- A flip-up lid that shields a small display window from dirt and knocks.
- Datum: the axis of the hinge pin, which runs level, 4 mm above the flat top of the cover.
- Window: 60 mm along the hinge by 34 across, flush with the cover, its middle 27 mm from the datum.
- Hinge: a fixed lug, 22 mm wide, holds a 3 mm steel pin, 50 mm long, that sticks out equally on both sides.
- Movement: opened with one finger. It should stay open by its own weight, so it needs a stop somewhat past upright, and lie flat when shut.
- Load: a finger only.
- Place: damp chamber.
- 400 a year.

Such a small piece with two hinge eyes and a built-in stop would need a costly mould for 400 a year. Printed from PA12 powder it needs none, and this nylon is tough enough for a lid that gets knocked.

The flap is 64 × 42 mm and 2.5 thick. It covers the window with 2 mm to spare at the sides and 4 mm at front and back, and lies on the cover when shut.

Two knuckles, 12.5 mm long, stand either side of the fixed lug with 1.5 mm of air, and end level with the pin. Their holes are 3.2 mm, so they turn freely on it. Holes this small can print a tenth or two tight, so a 3.2 mm drill is run through both before the pin goes in.

Each knuckle has a heel behind the pin. At 105° the heels meet the cover's top and stop the lid. That is 15° past upright, so its weight holds it open, and no spring or catch is needed.

The part in build123d (millimetres):

```python
"""Display lid. Origin: the middle of its hinge. A heel on each knuckle stops it."""

from math import cos, radians, sin, sqrt
from build123d import *

WINDOW = (60, 34, 3)
WINDOW_Y = 42
HINGE_Y, HINGE_UP, HINGE_LUG, HINGE_L, LID_SWING = 15, 4, 22, 50, 105
ACROSS = {"X": Plane.YZ, "Y": Plane.ZX, "Z": Plane.XY}  # places across an axis are (y, z), (z, x), (x, y)
THROUGH = {"X": Plane.XY, "Y": Plane.YZ, "Z": Plane.ZX}  # half sections are (along, radius)


def polar(r, angle):
    return r * cos(radians(angle)), r * sin(radians(angle))


def seat(way, level, at=(0, 0), turn=0):
    """A place on the face that lies at level on an axis and looks that way."""
    return ACROSS[way[1]].location * Location((*at, level), (180 * (way[0] == "-"), 0, turn))


KNUCKLE_HOLES = 3.2, (HINGE_L - HINGE_LUG) / 2, [seat("+X", HINGE_L / 2), seat("-X", -HINGE_L / 2)]


def outline(points):
    """A closed sketch; a third number rounds that corner."""
    with BuildSketch() as sketch:
        Polygon(*[point[:2] for point in points], align=None)
        for u, v, r in (point for point in points if len(point) == 3):
            fillet(sketch.vertices().sort_by_distance((u, v, 0))[0], r)
    return sketch.sketch


def turned(points, axis="Z", at=(0, 0), mode=Mode.ADD):
    """Revolves a half section of (along, radius) points."""
    centre = ACROSS[axis].from_local_coords(at)
    revolve(Pos(centre) * (THROUGH[axis] * outline(points)), Axis(centre, ACROSS[axis].z_dir), mode=mode)


def slab(sketch, start, end, axis="Z", mode=Mode.ADD, taper=0):
    """Extrudes a sketch along an axis from one level to another."""
    extrude(ACROSS[axis].offset(start) * sketch, abs(end - start), dir=ACROSS[axis].z_dir * (1 if end > start else -1), taper=taper, mode=mode)


def panel(w, h, r=0, places=((0, 0),), turn=0):
    with BuildSketch() as sketch:
        with Locations(*places):
            RectangleRounded(w, h, r, rotation=turn) if r else Rectangle(w, h, rotation=turn)
    return sketch.sketch


def sink(points, places):
    """Takes a turned tool's shape out at each place."""
    with BuildPart() as tool:
        turned(points)
    add([place * tool.part for place in places], mode=Mode.SUBTRACT)


def pierce(d, depth, places):
    """Holes through a wall of that depth, or with a flat floor."""
    sink([(0, 0), (0, d / 2), (-depth, d / 2), (-depth, 0)], places)


heel = polar(HINGE_UP * sqrt(2), 225 - LID_SWING)
with BuildPart() as lid:
    slab(panel(WINDOW[0] + 4, 42, 4, [(0, WINDOW_Y - HINGE_Y)]), -HINGE_UP, 2.5 - HINGE_UP)
    for side in (1, -1):
        slab(outline([(9, -HINGE_UP), (9, 2.5 - HINGE_UP), (2, 3.6, 2), heel, (-3.7, 0, 2), (-2.4, -3.4, 2)]), side * (HINGE_LUG / 2 + 1.5), side * HINGE_L / 2, "X")
    pierce(*KNUCKLE_HOLES)

result = lid.part
```
